- Cools a boat's motor controller and backs the hull's floor where a thruster hangs below. 400 a year; port and starboard should share one part.
- Datum: centre of a cable gland on that floor. The gland is 17 mm across and 21 high, and its cable rises from it.
- Four M3 clinch studs, pressed into this part, go down to the thruster, 47 and 66 mm aft of the gland and 40 mm to each side. Each pulls up to about 37 N.
- The controller is 52 x 24 x 10 mm and carries up to 18 A. It must stand upright, from 26 to 78 mm above the floor, 33 mm inboard of the gland's centre and with its back 7 mm aft of it, where a hand reaches it from above through a hatch.
- The floor is flat plastic with water on its other side. Each stud passes through it in a 3.4 mm hole, which must not leak.
- Damp air inside the hull.

One folded plate can do both jobs: its base clamps the plastic floor against the thruster, and its upright carries the controller. I cut it from 1.5 mm aluminium 5052-H32, which conducts well and takes a tight bend, here 1.5 mm inside.

The base is 67 x 92 mm, so the stud holes lie 6 mm from its sides. It spreads their pull over the floor and passes heat toward the water below. It is bedded in sealant, which closes the floor's holes round the studs. M3 clinch studs ask for about 5.6 mm from the hole's centre to an edge. A base 90 mm wide leaves them only 5, 0.6 too little, and its sides bulge as the studs are pressed in.

The upright starts 7 mm aft of the gland's centre, less than the gland's half width. A gap 38 mm wide therefore splits it into two fins and runs 6 mm into the base, clear of gland and cable. Each fin is 27 mm wide and 80 high, which takes the controller on end. The fins' upper corners stand just where the hand comes down, and square ones in 1.5 mm sheet can cut it: they are rounded to 3 mm. The fins' edges are drawn sharp, and must be broken once the plate is cut. Since the two fins are alike, the same part serves both hulls.

The part in CadQuery (millimetres):

```python
"""Heat spreader. x runs aft, with the gland's centre at x = 298 and y = 0; z runs up from the floor."""

import math
import cadquery as cq

THRUSTER_X = 328
MOUNT_HOLES = [(x, z) for x in (-8, 8) for z in (17, 36)]  # the thruster's own four screws, across and aft of THRUSTER_X; a stud stands abreast of each, at STUD_Y
STUD_Y = 40
SPREADER_X = (305, 372)
SPREADER_W = 92  # leaves 6 from the studs to the sides; they ask for 5.6
SPREADER_T = 1.5
FIN_H, FIN_GAP = 80, 38  # the inboard fin holds the speed controller up under the hatch
UP = (True, True, False)
STUD_HOLES = [(THRUSTER_X + z, math.copysign(STUD_Y, x)) for x, z in MOUNT_HOLES]

(front, back), t = SPREADER_X, SPREADER_T
plate = (
    cq.Workplane("XZ")
    .moveTo(back, 0)
    .lineTo(back, t)
    .lineTo(front + 2 * t, t)
    .tangentArcPoint((front + t, 2 * t), relative=False)
    .lineTo(front + t, FIN_H)
    .lineTo(front, FIN_H)
    .lineTo(front, 2 * t)
    .tangentArcPoint((front + 2 * t, 0), relative=False)
    .close()
    .extrude(SPREADER_W / 2, both=True)
    .edges("|Z and >X")
    .fillet(5)
)
# clear of the gland
plate = plate.cut(cq.Workplane("XY", origin=(front, 0, 0)).box(8 * t, FIN_GAP, FIN_H, centered=UP))
plate = plate.edges("|X and >Z").fillet(3)  # a hand comes down here; the fins' edges, drawn sharp, must be broken too
plate = plate.cut(cq.Workplane("XY").pushPoints(STUD_HOLES).circle(1.5).extrude(t))

result = plate
```
